Link an oven's hot chamber to its vacuum valve. The tube must let a 3 l/s pump reach 0.67 mbar without throttling it more than needed.

Axes: x right, y to the rear, z up. Datum: the tube's stop in the chamber's fitting.
- There the tube leaves to the rear.
- It ends in the valve's elbow at (−147.5, −292.3, 12.5), arriving from the rear.
- Both are compression fittings for 10 mm tube; each covers 14 mm of straight tube.
- On its way it crosses a sheet wall at x = −117, through a slot open to the rear: y from 26, z from 2.5 to 22.5.
- The rear cover lies at y = 53.

The chamber's end gets hot and moves about 1 mm to the rear. Solvent vapour passes through. 2,000 a year; it is pushed in from behind.

Both ends point to the rear, so a flat U joins them with two bends of 90°. All three legs lie in one plane, slightly tilted because the ends differ by 12.5 in height. That makes it simple to bend and to check.

I take bright annealed 304 tube, 10 × 1. The bore of 8 matters, since flow at low pressure goes with its fourth power.

The bends have a radius of 20, twice the tube's diameter. The cross leg runs at y = 40: that leaves 20 straight at the chamber, enough for the 14 in the fitting, and 8 between tube and rear cover. At the sheet wall the tube's centre is at z = 9.9, so it clears the slot's edges.

The long leg has 312 straight. With the cross leg it bends a little when the hot end moves. The cut length is about 503.

The model, in build123d:

```python
"""Vacuum tube, in the oven's coordinates: x from its left wall, y from its front, z from the bench.

The brief's datum, the tube's stop in the chamber's fitting, lies at (250, 326, 233.5); the axes point the same way.
"""

from build123d import *

DEPTH = 380
COLUMN_X = 70
FILM = 0.3
VACUUM_Z, VENT_Z = 246, 166
CHAMBER_X = 369
CHAMBER_W = 305
CHAMBER_D = 305
WALL = 2.5
MOUTH_Y = -7
BACK_Y = MOUTH_Y + CHAMBER_D
SHELF_H = 14
SHELVES = 8
SHELF_PITCH = 30
SHELF_TOP_Z = 375.5
SHELF_Z = [SHELF_TOP_Z - k * SHELF_PITCH for k in range(SHELVES)]
OVER_SHELF = [z + (SHELF_PITCH - SHELF_H) / 2 for z in SHELF_Z]  # the middle of the gap over each shelf
LARGE_TUBE = 10
TUBE_WALL = 1
TUBE_R = 20
TUBE_TURN_Y = 366
FITTING_STOP = 10
ELBOW_RISE = 14
ELBOW_STOP = 12
STUB_L = 14
STUB_X, STUB_SEAL_T = 250, 1.5
PROBE_OUT = 14
PROBE_AT = (CHAMBER_X - CHAMBER_W / 2 + PROBE_OUT, OVER_SHELF[4])
STUBS = [*[(STUB_X, OVER_SHELF[k]) for k in (5, 7, 0)], PROBE_AT]  # pump, vent, gauge, probe: no shelf covers them
VALVE_FLAT = 18.5
VALVE_SIDE_Z = -22


def facing(origin, z_dir, x_dir):
    return Plane(origin, x_dir=x_dir, z_dir=z_dir).location


def on_front(x, z, out=0):
    return facing((x, -out, z), (0, -1, 0), (1, 0, 0))


def on_rear(x, z, y=DEPTH):
    return facing((x, y, z), (0, 1, 0), (-1, 0, 0))


def point(place, x=0, y=0, z=0):
    return [round(v, 4) for v in (place * Pos(x, y, z)).position]


VALVES = [on_front(COLUMN_X, z, FILM) for z in (VACUUM_Z, VENT_Z)]
VALVE_SIDE = facing((VALVE_FLAT, 0, VALVE_SIDE_Z), (1, 0, 0), (0, 0, -1))
STUB_ENDS = [on_rear(x, z, BACK_Y + WALL + STUB_L) for x, z in STUBS]
*WALL_FITTINGS, PROBE = (place * Pos(0, 0, STUB_SEAL_T) for place in STUB_ENDS)


def tube(d, *corners):
    with BuildPart() as bent:
        with BuildLine() as centre:
            FilletPolyline(*corners, radius=TUBE_R)
        with BuildSketch(Plane(corners[0], z_dir=Vector(corners[1]) - Vector(corners[0]))):
            Circle(d / 2)
            Circle(d / 2 - TUBE_WALL, mode=Mode.SUBTRACT)
        sweep(path=centre.wire())
    return bent.part


def chamber_run(stub, end):
    """Corners of a tube that leaves the chamber's fitting to the rear, crosses the sheet wall through its slot and runs forward."""
    start = tuple(point(stub, z=FITTING_STOP))
    return [start, (start[0], TUBE_TURN_Y, start[2]), (end[0], TUBE_TURN_Y, end[2]), tuple(end)]


VACUUM_RUN, VENT_RUN = (chamber_run(stub, point(valve * VALVE_SIDE, ELBOW_STOP, 0, ELBOW_RISE)) for stub, valve in zip(WALL_FITTINGS, VALVES))

result = tube(LARGE_TUBE, *VACUUM_RUN)
```
